The gas tank of our switchgear, 725 mm high and 1295 mm wide, has a flat front wall of 6 mm S355, which must bear 1.03 bar from inside. Design the upright stiffener for its outer face. Three are used on each tank, on the centre line and 305 mm to either side; 360 a year.

The tank's floor and lid, both 6 mm, hold the wall's lower and upper edges. One stiffener has a window seat beside it, whose edge comes within 10 mm of the stiffener's centre line. Operating plates stand 135 mm in front of the wall, so stay well behind them.

Control cables also run down the front edge of two of these stiffeners, in bundles up to 19 mm thick. They need a place for a cable tie about every 140 mm. The tank stands outdoors inside a ventilated cabinet, from -30 to +40 °C.

Without ribs the wall would span its clear height of 713 mm: 0.103 x 713² / (2 x 6²) = 727 MPa, twice the yield of S355. With three ribs the widest clear span is 332 mm, and the stress falls to 157 MPa.

An outer rib carries a 324 mm strip of wall, 33 N/mm. With hinged ends that is 33 x 713² / 8 = 2.1 kN m at mid-height. A flat 60 mm deep and 10 mm thick, acting with 180 mm of wall, has a section modulus of about 8800 mm³ through its middle tie hole, so it sees about 240 MPa.

The 10 mm thickness leaves almost 5 mm beside the window seat. Five 10 mm holes, 140 mm apart, take the cable ties; they lie 16 mm behind the front edge. The front corners are cut off by 30 mm, where little bending is left. The rib is laser-cut from S355 plate, welded on and painted with the tank.

The model, in build123d:

```python
"""Front rib, drawn lying down: x runs up the tank from its mid-height, and z forward from the wall's outer face."""

from build123d import *

UP = (Align.CENTER, Align.CENTER, Align.MIN)
TANK_H = 725
RIB_T = 10
WALL_RIB_H = 60
RIB_TIES = [(280 - 140 * k, WALL_RIB_H - 16) for k in range(5)]  # holes for cable ties


def rounds(d, start, end, spots=((0, 0),), plane=Plane.XY, mode=Mode.ADD):
    """Cylinders square to a plane, between two distances from it."""
    with Locations(*[plane.location * Pos(u, v, min(start, end)) for u, v in spots]):
        Cylinder(d / 2, abs(end - start), align=UP, mode=mode)


def drill(d, start, end, spots=((0, 0),), plane=Plane.XY):
    rounds(d, start, end, spots, plane, Mode.SUBTRACT)


length = TANK_H
ties = RIB_TIES

with BuildPart() as rib:
    Box(length, RIB_T, WALL_RIB_H, align=UP)
    chamfer(rib.edges().filter_by(Axis.Y).group_by(Axis.Z)[-1], 30)
    if ties:
        drill(RIB_T, -RIB_T, RIB_T, ties, Plane.XZ)

result = rib.part
```
